A small bench vise grips work between a fixed jaw and this moving one, which a lead screw pushes and pulls. Datums are the gripping face, the sliding plane and the centreline.

- Track: 73 mm from fixed face to end stop; 55 mm of travel needed.
- Guide slot: 19 mm wide, narrowing 3 degrees a side, 10.5 mm deep to the undersides of its runners; starts 0.9 mm from the fixed face; R2 corners at the stop.
- Screw: axis 6 mm up; plain tip 7.4 mm across and 11.5 mm long, bearing on a loose disc 7.8 x 1.5 mm. An M5 x 10 dog-point screw from below must meet its groove 5.5 mm behind the disc.
- Keeper under the runners: 4 mm thick, two M4 x 10 screws side by side, 9.4 mm apart and 6 mm behind the gripping face.
- M5 screws enter the top by 9.2 mm at any of four places, 7 mm behind the face, 8 and 18 mm off centre.
- Fixed jaw: 15 mm high, about 58 mm wide.
- Thrust: 2,200 N from a strong hand.
- Yearly need: 50,000, for use among dust and oil.

A track of 73 mm less 55 mm of travel leaves 18 mm for the jaw's length. I die cast it in A380 aluminium, mill the gripping face, drill and tap the holes, and paint it with the holes masked.

The tongue is 18.6 mm wide, for 0.2 mm of play a side, and 10.85 mm deep. That is 0.35 mm more than the runners, so the keeper's screws can be tightened without locking the slide. Its rear corners match the slot's R2.

The 8 mm bore has a flat floor 5 mm behind the gripping face. Disc and tip then fill its 13 mm depth, and the dog-point screw comes 12 mm behind the face. A 7 mm well, 4 mm deep, is cored into the tongue's sole and shortens that screw's tapped hole.

Pockets on each side lighten the block but leave a solid spine 25 mm wide above the tongue and 7.5 mm of metal for the outer M5 threads. The inner holes are blind in the spine. A small relief under the face clears any step left at the fixed jaw's foot.

CAD program (FreeCAD, mm):

```python
"""Sliding jaw."""

from math import radians, tan
import FreeCAD as App
import Part
from FreeCAD import Vector

DRAFT, CORE_DRAFT = 2, 3
SLOPE = tan(radians(DRAFT))
EDGE_R = 0.8
WALL = 3
DEEP_CORE_R = 2
TAPPED_WALL = 7.5  # metal for the outer M5 threads
FACE_STOCK = 0.3  # milled off the gripping faces together with their draft
BASE_W = 60
BED_Z = 18
TOP_Z = 33
BEVEL = 4
AXIS_Z = 24
GUIDE_W, GUIDE_END_R = 19, 2  # the slot has wide corners at the end stop, and the tongue matches them
RUNNER_Z = 7.5
JAW_L = 18
JAW_W, JAW_H = 58, TOP_Z - BED_Z
SIDE_PLAY, LIFT_PLAY = 0.2, 0.35  # before paint
TONGUE_L, TONGUE_W, TONGUE_H = 16.8, GUIDE_W - 2 * SIDE_PLAY, BED_Z - RUNNER_Z + LIFT_PLAY
TONGUE_X = JAW_L - TONGUE_L / 2
SPINE_W, POCKET_X, POCKET_L = 25, 3.5, 11
RELIEF_L, RELIEF_H = 1.1, 0.4  # clears any step that the mill leaves at the fixed jaw's foot
BORE_D, BORE_FLOOR, BORE_Z = 8, 5, AXIS_Z - BED_Z
KEEPER_AT = 6
KEEPER_PITCH = 9.4
CAP_D = 4
CAP_PITCH = 0.7
CAP_TAP_DEPTH, CAP_DRILL_DEPTH = 7.5, 9.5
SET_D = 5
SET_AT, WELL_D, WELL_H = 12, 7, 4
PEG_SETBACK, PEG_YS = 7, (18, 8, -8, -18)
PEG_D = 5
PEG_PITCH = 0.8
PEG_TAP_DEPTH, PEG_DRILL_DEPTH = 10.5, 13  # the sliding jaw's inner holes are blind

UP, DOWN = Vector(0, 0, 1), Vector(0, 0, -1)


def rounded_outline(center, length, width, back_r, front_r):
    """A level rectangle with one corner radius at its -X end and another at its +X end."""
    arcs = []
    for i, (sx, sy, r) in enumerate([(1, 1, front_r), (-1, 1, back_r), (-1, -1, back_r), (1, -1, front_r)]):
        corner = center + Vector(sx * (length / 2 - r), sy * (width / 2 - r), 0)
        arcs.append(Part.makeCircle(r, corner, UP, 90 * i, 90 * (i + 1)))
    edges = []
    for arc, following in zip(arcs, arcs[1:] + arcs[:1]):
        start = arc.valueAt(arc.LastParameter)
        end = following.valueAt(following.FirstParameter)
        edges += [arc, Part.LineSegment(start, end).toShape()]
    return Part.Wire(edges)


def drafted(center, length, width, back_r, front_r, height):
    """A level outline extruded up, or down if height is negative, narrowing toward its end."""
    inset = abs(height) * tan(radians(CORE_DRAFT))
    base = rounded_outline(center, length, width, back_r, front_r)
    end = rounded_outline(
        center + Vector(0, 0, height),
        length - 2 * inset,
        width - 2 * inset,
        back_r - inset,
        front_r - inset,
    )
    return Part.makeLoft([base, end], True, True)


def round_top(solid, z):
    """Round the edges that lie at height z."""
    return solid.makeFillet(EDGE_R, [e for e in solid.Edges if abs(e.CenterOfMass.z - z) < 0.01])


def jaw_hollow():
    """A pocket on each side of the tongue, the well in its end, and the relief under the face"""
    well = Part.makeCone(
        WELL_D / 2,
        WELL_D / 2 - WELL_H * tan(radians(CORE_DRAFT)),
        WELL_H,
        Vector(SET_AT, 0, -TONGUE_H),
    )
    well = round_top(well, WELL_H - TONGUE_H)
    pocket_w = (JAW_W - 2 * WALL - SPINE_W) / 2
    pocket_h = JAW_H - TAPPED_WALL
    pocket_center = Vector(POCKET_X + POCKET_L / 2, (SPINE_W + pocket_w) / 2, 0)
    pocket = drafted(pocket_center, POCKET_L, pocket_w, DEEP_CORE_R, DEEP_CORE_R, pocket_h)
    pocket = round_top(pocket, pocket_h)
    relief = Part.Face(Part.makePolygon([
        Vector(-RELIEF_L, -BASE_W / 2, 0),
        Vector(RELIEF_L, -BASE_W / 2, 0),
        Vector(RELIEF_L - RELIEF_H, -BASE_W / 2, RELIEF_H),
        Vector(RELIEF_H - RELIEF_L, -BASE_W / 2, RELIEF_H),
        Vector(-RELIEF_L, -BASE_W / 2, 0),
    ])).extrude(Vector(0, BASE_W, 0))
    return [pocket, pocket.mirror(Vector(0, 0, 0), Vector(0, 1, 0)), well, relief]


def jaw_casting():
    """Bevelled block and guide tongue, before machining."""
    inset = JAW_H * SLOPE
    block_l = JAW_L + FACE_STOCK + inset
    sections = []
    for z, d in ((0, 0), (JAW_H, inset)):
        x0, x1, y = JAW_L - block_l + d, JAW_L - d, JAW_W / 2 - d
        sections.append(Part.makePolygon([
            Vector(x0, -y, z),
            Vector(x1, -y, z),
            Vector(x1, y, z),
            Vector(x0, y, z),
            Vector(x0, -y, z),
        ]))
    block = Part.makeLoft(sections, True, True)
    top_edges = [e for e in block.Edges if e.CenterOfMass.z > JAW_H - 0.01]
    block = block.makeChamfer(BEVEL, [max(top_edges, key=lambda e: e.CenterOfMass.x)])
    block = block.makeFillet(EDGE_R, [e for e in block.Edges if e.CenterOfMass.z > 0.01])
    # Tongue
    tongue = drafted(Vector(TONGUE_X, 0, 0), TONGUE_L, TONGUE_W, EDGE_R, GUIDE_END_R, -TONGUE_H)
    jaw = block.fuse(tongue).removeSplitter()
    for core in jaw_hollow():
        jaw = jaw.cut(core)
    return jaw


# milled gripping face
jaw = jaw_casting().cut(Part.makeBox(BASE_W, 2 * BASE_W, 2 * BASE_W, Vector(-BASE_W, -BASE_W, -BASE_W)))

holes = []
for y in PEG_YS:
    peg = Vector(PEG_SETBACK, y, JAW_H)
    holes.append(Part.makeCylinder(PEG_D / 2, PEG_TAP_DEPTH, peg, DOWN))
    holes.append(Part.makeCylinder((PEG_D - PEG_PITCH) / 2, PEG_DRILL_DEPTH, peg, DOWN))

# Flat-bottomed tip bore; tapped holes for the retaining screw and the keeper screws
holes.append(Part.makeCylinder(BORE_D / 2, JAW_L - BORE_FLOOR, Vector(JAW_L, 0, BORE_Z), Vector(-1, 0, 0)))
holes.append(Part.makeCylinder(SET_D / 2, TONGUE_H + BORE_Z, Vector(SET_AT, 0, -TONGUE_H), UP))
for y in (-KEEPER_PITCH / 2, KEEPER_PITCH / 2):
    keeper = Vector(KEEPER_AT, y, -TONGUE_H)
    holes.append(Part.makeCylinder(CAP_D / 2, CAP_TAP_DEPTH, keeper, UP))
    holes.append(Part.makeCylinder((CAP_D - CAP_PITCH) / 2, CAP_DRILL_DEPTH, keeper, UP))
for hole in holes:
    jaw = jaw.cut(hole)

result = jaw.removeSplitter()
Part.show(result)
```
